A graduated plate turns with the spindle of a dividing head, and the user reads its angle to 1° against a fixed mark on the body. Design that mark.

- It mounts on the body's outside, a cylinder of 73 mm radius that is 63 mm wide. An M4 tapped hole stands square to the surface.
- Measure from that hole, along the tangent plane towards the plate. The plate's bevelled scale lies 36.2 to 39.4 mm out, and 1.3 to 2.8 mm below the plane.
- The ticks are about 0.94 mm apart. The shortest cover only the first 1.6 mm of the bevel, and they must stay visible.
- The mark must never touch the turning plate.
- It must point straight along the spindle and stay so when knocked by a hand or rag.
- There is no working load.
- It is wet with coolant all day and cannot be repainted.
- 1,500 a year.

Reading to 1° needs a tip narrower than the 0.94 mm between ticks, so the blade tapers from 5 mm to 0.8 mm over its last 7 mm. The tip ends 37 mm from the screw. That is 0.8 mm past the start of the scale, and about as much of the shortest ticks shows beyond it.

No bend is needed. The tangent plane already passes 1.3 mm above the plate's nearest edge, so a flat strip clears it at rest. It must also clear it when knocked by a hand, and at 1.2 mm thick it would not: about 10 N on the tip would bend the 5 mm wide blade down onto the plate. The strip is therefore 3 mm thick, in half-hard brass, and 50 N bends it only 0.4 mm. The outline, the 4.5 mm screw hole and the two pin holes are cut by laser from this 3 mm brass, C260, which does not rust in coolant and needs no paint.

A flat foot touches a cylinder only along a line. The foot is therefore 20 mm wide along that line, which keeps it from tipping sideways. In the other direction it is 12 mm long, and its ends stand only 0.25 mm off the curve. One M4 screw holds it, and until the screw is tight the tip can be swung true. Friction alone would not keep it straight: 2.5 kN of clamping, a wet friction of 0.1 and a 3 mm radius give 1.5 N m over both faces of the foot, or 40 N at the tip, and a hand's knock can exceed that. The foot therefore has two 3 mm holes on the line of contact, 7 mm to either side of the screw. Once the tip is true and the screw tight, the body is drilled 8 mm deep through them and stainless spring pins, 3 by 10 mm, are driven in; they grip both holes without play. The body's designer is asked for these two holes, to be drilled at assembly. With one pin the foot could still turn about it by the screw's 0.25 mm of play, which is 1.3 mm at the tip. Corners at the foot are rounded to 0.6 mm.

The model, in CadQuery:

```python
"""Pointer."""

import cadquery as cq

POINTER_T = 3
PIN_D, PIN_X = 3, 7  # spring pins on the line of contact; the body is drilled through their holes
POINTER = [(10, -6), (10, 6), (2.5, 6), (2.5, 30), (0.4, 37), (-0.4, 37), (-2.5, 30), (-2.5, 6), (-10, 6), (-10, -6)]

pointer = (
    cq.Workplane("XY")
    .polyline(POINTER)
    .close()
    .extrude(POINTER_T)
    .edges("|Z")
    .filter(lambda e: e.Center().y < 10)
    .fillet(0.6)
    .faces(">Z")
    .workplane(origin=(0, 0, 0))
    .hole(2 * 2.25)
    .pushPoints([(-PIN_X, 0), (PIN_X, 0)])
    .hole(PIN_D)
)

result = pointer
```
